Please design the nut-side jaw of a vacuum-flange clamp, 50,000 a year. It presses on a flange's back groove and guides a hooked bolt, which must not turn.

Datum: bolt axis; x = 0 at the groove's floor, plus toward the nut; y toward the pipe.

- Flange: 180 to 290 mm across, rim at y 7.5, groove from y 10 to 15, back face at x 2.
- Bolt shank: x −34.7 to −7.2, 14 wide, flat sides, half-round back of radius 7, top at y 6. Its hook rises to y 14.5 beyond x −23.9.
- Neck: 10.8 diameter, 10.2 long from the shank's shoulder, root radius 0.5. When shut, the shoulder stops on your part and the neck must not reach the washer.
- Washer: 21 outside, 10.5 bore.

The nut pushes with 7.5 kN; the shank's far end then presses outward with 3 kN. Stay above y −17.5. Cleanroom air, no coatings. Machining time is scarce.

The part is a block with a lip on one side and a long open channel behind it. Cutting that from bar would take too long, so it is investment cast in 304, which needs no coating. Only the washer seat and the bore are machined, in one set-up, so they are square.

- **Channel:** 14.5 wide, 0.25 clear a side, open toward the pipe for the hook. One section throughout lets the die's slide draw.
- **Back:** the 3 kN bends the channel most beside the block. The floor is 5.25 thick, and the walls fall toward the tail.
- **Block:** 10.5 long, so the 10.2 neck stops short of the washer. The 11 bore opens to 12 to clear the neck's root radius.
- **Lip:** 3.6 thick and 2.5 long, so it seats with 0.5 left behind the flange. Its tip is hollowed to the smallest flange and has a lead-in.
- **Step:** it rests on the rim at y 7.5; a ramp lifts it there before the lip arrives.

The part in build123d (millimetres):

```python
"""Counter claw, the nut-side jaw.

Here x = 0 is the washer seat; the groove's floor, the brief's x = 0, lies at x = -10.5.
"""

from math import radians, tan
from build123d import *

EDGE_R, LIP_R = 0.8, 0.4  # cast and polished edges; tighter round the lip's land
FLANGE_D = 180
GROOVE_REACH = 7.5
RIM_Y = 7.5  # the step rests on the flange's rim
GROOVE_PLAY, LIP_T, LIP_L = 0.5, 3.6, 2.5
TIP_Y = RIM_Y + GROOVE_REACH - GROOVE_PLAY  # the lip drops into the flange's groove
LIP_Y = TIP_Y - LIP_T
CLAW_L, CLAW_W, BLOCK_L = 46.5, 20.5, 10.5
BEVEL_Y, BACK_BEVEL, SIDE_BEVEL = 10, 4, 1.5
LEAD_L, LEAD_H = 1.2, 0.7  # steers the lip off the groove's inner edge
WALL_Y, TAIL_Y, TAIL_ANGLE, TAIL_R = 6.2, -0.5, 25, 1.2
STEP_RAMP_L = 1.5  # lifts the step onto the rim before the lip reaches the flange
FLANK_Y, BACK_Y = 5, -12.5  # oval back, which thickens the channel's floor
CHANNEL_W = 14.5
BORE_D, BORE_MOUTH = 11, 12  # ISO 273 medium clearance, countersunk for the stem's root


def corners(part):
    """The edges at which two faces meet at an angle."""
    faces = part.faces()

    def angle(edge):
        normals = [face.normal_at(edge @ 0.5) for face in faces if edge in face.edges()]
        return normals[0].get_angle(normals[-1])

    return part.edges().filter_by(lambda edge: angle(edge) > 5)


def land(part):
    """The lip's face that bears on the groove's floor."""
    return part.faces().filter_by(Plane.YZ).sort_by(Axis.Y)[-1]


half, jaw_x = CLAW_W / 2, LIP_L - BLOCK_L
heel_x = -CLAW_L + (TAIL_Y - BACK_Y) * tan(radians(TAIL_ANGLE))
top, pipe_y = TIP_Y + 1, RIM_Y + FLANGE_D / 2
with BuildPart() as claw:
    # Side: seat, bevelled jaw, lip, rim step and its ramp, falling wall, slanted tail
    with BuildSketch() as side:
        Polygon((0, BACK_Y), (0, BEVEL_Y), (-BACK_BEVEL, top), (-BLOCK_L, top), (-BLOCK_L, LIP_Y),
                (jaw_x, LIP_Y), (jaw_x, RIM_Y), (-BLOCK_L, RIM_Y), (-BLOCK_L - STEP_RAMP_L, WALL_Y),
                (-CLAW_L, TAIL_Y), (heel_x, BACK_Y), align=None)
        fillet(side.vertices().sort_by(Axis.X)[0], TAIL_R)
    extrude(amount=CLAW_W, both=True)
    # End: oval back and bevelled cheeks
    with BuildSketch(Plane.YZ):
        with Locations((FLANK_Y, 0)):
            Ellipse(FLANK_Y - BACK_Y, half)
        split(bisect_by=Plane.YZ.offset(FLANK_Y), keep=Keep.BOTTOM)
        Polygon((FLANK_Y, -half), (BEVEL_Y, -half), (top, SIDE_BEVEL - half),
                (top, half - SIDE_BEVEL), (BEVEL_Y, half), (FLANK_Y, half), align=None)
    extrude(amount=-CLAW_L, mode=Mode.INTERSECT)
    # Tip hollowed to the groove's inner wall, with a lead-in
    with BuildSketch():
        Polygon((0, TIP_Y), (0, pipe_y), (-BLOCK_L, pipe_y), (-BLOCK_L, TIP_Y - LEAD_H),
                (LEAD_L - BLOCK_L, TIP_Y), align=None)
    revolve(axis=Axis((0, pipe_y, 0), (1, 0, 0)), mode=Mode.SUBTRACT)
    # Channel for the shank
    with BuildSketch(Plane.YZ.offset(-BLOCK_L)):
        Circle(CHANNEL_W / 2)
        Rectangle(RIM_Y, CHANNEL_W, align=(Align.MIN, Align.CENTER))
    extrude(amount=-CLAW_L, mode=Mode.SUBTRACT)
    fillet(corners(claw.part) - land(claw.part).edges(), EDGE_R)
    fillet(land(claw.part).edges(), LIP_R)
    # Bore for the stem
    with Locations(Plane.ZY.offset(BLOCK_L)):
        CounterSinkHole(BORE_D / 2, BORE_MOUTH / 2, counter_sink_angle=90)

result = claw.part
```
